Each driven roller of a pool robot ends in a toothed belt pulley, with a rubber-like track running round it at a larger diameter. The belt has to be slipped on over the teeth first. This part then closes the outer side, carries the track's outer edge and keeps the track from walking off.

Take distances along the axis from the track seat's inner end:

- the teeth end at 27;
- a hub runs from 27 to 32, 18.6 mm across at 27 and drafted by 0.6 degrees a side to 18.5 at 32, with a 2.4 mm square key centred on its surface;
- the track is 75 mm across inside, 3.5 mm thick, and its outer edge lies at 29.8; its lugs alone may touch the floor;
- a bush is pressed into the hub after this part, and its flange, 20 mm across, lies from 32 to 33;
- a fixed plate stands at 33.6.

The disc must turn with the hub. The track grips the floor with up to 30 N at 43.5 mm radius, half of it on this side. Chlorinated water and sand. 8,000 a year.

Because the belt goes on first, this has to be a separate disc pushed on from outside. Acetal keeps its size in water and wears well against a sandy track edge. At 8,000 a year it is injection moulded.

A 3 mm wide rim, 75 mm across, carries the track's edge. Beyond it a 2 mm flange of 81 mm stops the track sideways. The flange stands 3 mm above the seat, half a millimetre below the track's back, so it never touches the floor.

The bore is 0.08 mm under the hub, a light press fit, and a keyway takes the torque. Fifteen newtons at 43.5 mm is 0.65 N m, about 70 N at the key. The web is 2.4 mm thick, the rim about 2.5 and the wall round the hub 3.4, so the disc cools fairly evenly. It ends at 32, which leaves 1.6 mm to the fixed plate. The bush's flange then overlaps the bore's edge by 0.8 mm all round and keeps the disc on the hub.

CAD program (FreeCAD, mm):

```python
"""Track disc."""

import math
import FreeCAD as App
import Part
from FreeCAD import Vector

DRAFT = 0.6
TRACK_W = 30
TRACK_SEAT_D = 75
FLANGE_D = 81


def tan(degrees):
    return math.tan(math.radians(degrees))


def pad(w, h, z, at=(0, 0)):
    """A rectangle at height z."""
    x, y = at
    return Part.makePolygon([
        Vector(x - w / 2, y - h / 2, z),
        Vector(x + w / 2, y - h / 2, z),
        Vector(x + w / 2, y + h / 2, z),
        Vector(x - w / 2, y + h / 2, z),
        Vector(x - w / 2, y - h / 2, z),
    ])


def block(w, h, z0, z1, at=(0, 0), draft=DRAFT):
    """A drafted block, w x h at z0 and smaller toward z1."""
    less = abs(z1 - z0) * tan(draft)
    return Part.makeLoft([pad(w, h, z0, at), pad(w - 2 * less, h - 2 * less, z1, at)], True, True)


HUB_D, HUB_END, RIM_L = 18.6, TRACK_W + 2, 3
TOOTH_END = TRACK_W - RIM_L

seat, r = TRACK_SEAT_D / 2, HUB_D / 2 - 0.04
web = HUB_END - 2.4
edge_r = 0.6  # rounding of the flange's outer edge

points = [
    (FLANGE_D / 2 - edge_r, HUB_END),
    (r - (HUB_END - TOOTH_END) * tan(DRAFT), HUB_END),
    (r, TOOTH_END + 0.4),
    (r + 0.4, TOOTH_END),
    (r + 3.4, TOOTH_END),
    (r + 3.5, web),
    (seat - 2.6, web),
    (seat - 2.5, TOOTH_END),
    (seat - 0.04, TOOTH_END),
    (seat, TRACK_W),
    (FLANGE_D / 2, TRACK_W),
    (FLANGE_D / 2, HUB_END - edge_r),
]
points = [Vector(x, 0, z) for x, z in points]
mid = edge_r * (1 - math.sqrt(0.5))
rounding = Part.Arc(points[-1], Vector(FLANGE_D / 2 - mid, 0, HUB_END - mid), points[0]).toShape()
profile = Part.Face(Part.Wire(Part.makePolygon(points).Edges + [rounding]))

disc = profile.revolve(Vector(0, 0, 0), Vector(0, 0, 1), 360)
disc = disc.cut(block(2.8, 2.7, TOOTH_END, HUB_END, (HUB_D / 2, 0)))

result = disc
Part.show(result)
```
